Behind the high-pressure packing of a pump plunger sits a second seal that holds only inlet pressure. This piece carries it and passes the packing's thrust, 4.7 kN pulsing, back to the crankcase.

Zero is the crankcase face; positive is toward the water. The piece lies in a 33 mm manifold bore. The crankcase behind has a 31 mm bore, open for at least 6 mm. From 5 mm onward the bore is filled by a ring 32.94 mm across, which delivers the thrust. The low-pressure seal is 18 x 24 x 5 mm. An O-ring 30.5 x 1.5 closes the manifold bore.

An 18 mm ceramic plunger slides through and must not touch; at assembly it enters from the crankcase side. Hot water with detergent, 85 °C. Three per pump, 15,000 a year.

The piece is round throughout and sits in hot water, so it is turned from free-cutting brass C360 bar.

The body fills the 5 mm between crankcase and ring, 32.94 mm across, with a 24 mm recess for the seal. A spigot of 30.94 mm, 4 mm long, centres it in the crankcase. The plunger's bore is 18.3 mm, and its rear edge is tapered 1.2 mm wide and 2 mm deep to lead the plunger in.

The O-ring groove is 1.2 mm deep, which squeezes the cord by 18%. Behind it the flange is 1.8 mm thick, and this is the critical section: the thrust has to pass through it to the land outside the 31 mm bore. Shear there is 4,700 N / (π x 30.94 x 1.8) = 27 MPa. The land itself, 97 mm², carries 48 MPa.

CAD program (CadQuery, mm):

```python
"""Seal retainer."""

import cadquery as cq

NOSE_BORE = 31
SEAL_BORES = [(33, 10.1), (26, 18), (21, 42.5)]
GROOVE = 2.2
GROOVE_GAP = 1.2
RETAINER_L = 5
RETAINER_SPIGOT = 4
RETAINER_GROOVE = 1.8
RETAINER_LEAD = (1.2, 2)
LOW_SEAL_D = 24
SEAL_L = 5
RING_BORE = 18.3
SLIP = 0.06
RING_D = SEAL_BORES[0][0] - SLIP
SPIGOT_D = NOSE_BORE - SLIP


def grooved(r, start, width=GROOVE, depth=GROOVE_GAP):
    """The corners of an O-ring's groove in a radius r."""
    return [(r, start), (r - depth, start), (r - depth, start + width), (r, start + width)]


r, s, b = RING_D / 2, SPIGOT_D / 2, RING_BORE / 2
wide, deep = RETAINER_LEAD
retainer = (  # the taper in its back leads the plunger in
    cq.Workplane("XZ")
    .polyline([
        (b, deep - RETAINER_SPIGOT),
        (b + wide, -RETAINER_SPIGOT),
        (s - 0.4, -RETAINER_SPIGOT),
        (s, 0.4 - RETAINER_SPIGOT),
        (s, 0),
        (r, 0),
        *grooved(r, RETAINER_GROOVE),
        (r, RETAINER_L - 0.3),
        (r - 0.3, RETAINER_L),
        (LOW_SEAL_D / 2, RETAINER_L),
        (LOW_SEAL_D / 2, RETAINER_L - SEAL_L),
        (b, RETAINER_L - SEAL_L),
    ])
    .close()
    .revolve(360, (0, 0, 0), (0, 1, 0))
)

result = retainer
```
